A lead screw turns in a ball bearing at each end. This part holds the bearing's inner ring against the screw's shoulder, and must not work loose as the screw reverses.

- Datum: outer face of the inner ring, z 0, on the screw's axis; z points away from the bearing.
- Inner ring: 8 mm bore, 12.5 mm outside.
- Screw: M8x0.75 thread from z 1 to at least z 16.
- Up to z 6.5 the part turns inside a fixed hexagonal opening, 14.1 mm across flats. Beyond that it has a round space, 33 mm across, ending at z 16.
- Tools reach its rim only from one side, through two parallel 5.5 mm holes, at z 11.8 at one end of the screw and 11.3 at the other. One points at the axis; the other passes 9.3 mm beside it.
- Pull on the screw: 750 N, or 3,000 N at a stall.
- Yearly need: 1,200.

A plain nut could back off, and no open spanner fits in the round space to lock a second one, so this is a slit nut that clamps its own thread. It is turned from 7075-T6, with boss and thread cut in one chucking to keep the pressing face square.

The boss is 12 mm across and 7.6 mm long. It passes the hexagon with 1 mm to spare and presses on the inner ring alone, over about 40 mm²: 75 MPa at 3,000 N. The disc behind it is 28 mm across and 8.4 mm wide, centred under the tool holes within 0.5 mm.

A 1.2 mm slit runs across the bore and into the far wall, where it leaves a 5 mm hinge that an M3 screw can bend. That screw lies 9.3 mm off the axis. A 4 mm hole beside it points at the axis and takes a pin. With the pin in, the collar stands still while the screw is turned into it, and the clamp screw lies under its own hole.

The model, in CadQuery:

```python
"""Clamp collar. A slit lock nut. Its boss, at z = 0, clamps the bearing's inner ring to the screw's shoulder."""

import math
import cadquery as cq

LEAD_IN, SMALL_LEAD_IN = 0.5, 0.3
DRILL_POINT = 118
CLEAR = {3: 3.4, 4: 4.5, 5: 5.5, 6: 6.6}
LOCK_THREAD = 8
BEARING_W = 11
SEAT_BACK = 27.5
ACCESS_BACK = 4.7
COLLAR_D, COLLAR_W, COLLAR_HINGE = 28, 8.4, 5
COLLAR_BOSS_D, COLLAR_BOSS_L = 12, SEAT_BACK - BEARING_W - ACCESS_BACK - COLLAR_W / 2
COLLAR_SCREW = 3
COLLAR_SCREW_Y = 9.3
COLLAR_SEAT, COLLAR_CBORE, COLLAR_SLIT = 4.5, 6.4, 1.2
TOMMY_D, TOMMY_DEPTH = 4, 4.5
COLLAR_MID = COLLAR_BOSS_L + COLLAR_W / 2


def tan(degrees):
    return math.tan(math.radians(degrees))


def point_length(d):
    """Length of a twist drill's point."""
    return d / 2 / tan(DRILL_POINT / 2)


def bore(*steps, point=False):
    """The room of a stepped hole going down from z = 0: steps of (diameter, depth), a drill's point."""
    outline, top = [(0, 0)], 0
    for d, depth in steps:
        outline += [(d / 2, -top), (d / 2, -depth)]
        top = depth
    outline.append((0, -top - point * point_length(steps[-1][0])))
    return cq.Workplane("XZ").polyline(outline).close().revolve(360, (0, 0, 0), (0, 1, 0))


def facing(at, way):
    """A place whose z points out of the face at that point."""
    return cq.Location(cq.Plane(origin=at, normal=way))


length = COLLAR_BOSS_L + COLLAR_W
collar = (
    cq.Workplane("XZ")
    .polyline([
        (LOCK_THREAD / 2 + SMALL_LEAD_IN, 0),
        (COLLAR_BOSS_D / 2 - SMALL_LEAD_IN, 0),
        (COLLAR_BOSS_D / 2, SMALL_LEAD_IN),
        (COLLAR_BOSS_D / 2, COLLAR_BOSS_L),
        (COLLAR_D / 2 - LEAD_IN, COLLAR_BOSS_L),
        (COLLAR_D / 2, COLLAR_BOSS_L + LEAD_IN),
        (COLLAR_D / 2, length - LEAD_IN),
        (COLLAR_D / 2 - LEAD_IN, length),
        (LOCK_THREAD / 2 + SMALL_LEAD_IN, length),
        (LOCK_THREAD / 2, length - SMALL_LEAD_IN),
        (LOCK_THREAD / 2, SMALL_LEAD_IN),
    ])
    .close()
    .revolve(360, (0, 0, 0), (0, 1, 0))
)

# The slit runs on into the far wall, and leaves a hinge that the screw can bend
slit = (
    cq.Workplane("XY")
    .box(COLLAR_SLIT, COLLAR_D, length, centered=(True, False, False))
    .translate((0, -COLLAR_D / 2 - COLLAR_HINGE, 0))
)
collar = collar.cut(slit)

screw = bore((COLLAR_CBORE, COLLAR_D / 2 - COLLAR_SEAT), (CLEAR[COLLAR_SCREW], COLLAR_D / 2), (COLLAR_SCREW, COLLAR_D))
collar = collar.cut(cq.Workplane(obj=screw.val().moved(facing((COLLAR_D / 2, -COLLAR_SCREW_Y, COLLAR_MID), (1, 0, 0)))))

tommy = bore((TOMMY_D, TOMMY_DEPTH), point=True)
collar = collar.cut(cq.Workplane(obj=tommy.val().moved(facing((COLLAR_D / 2, 0, COLLAR_MID), (1, 0, 0)))))

result = collar
```
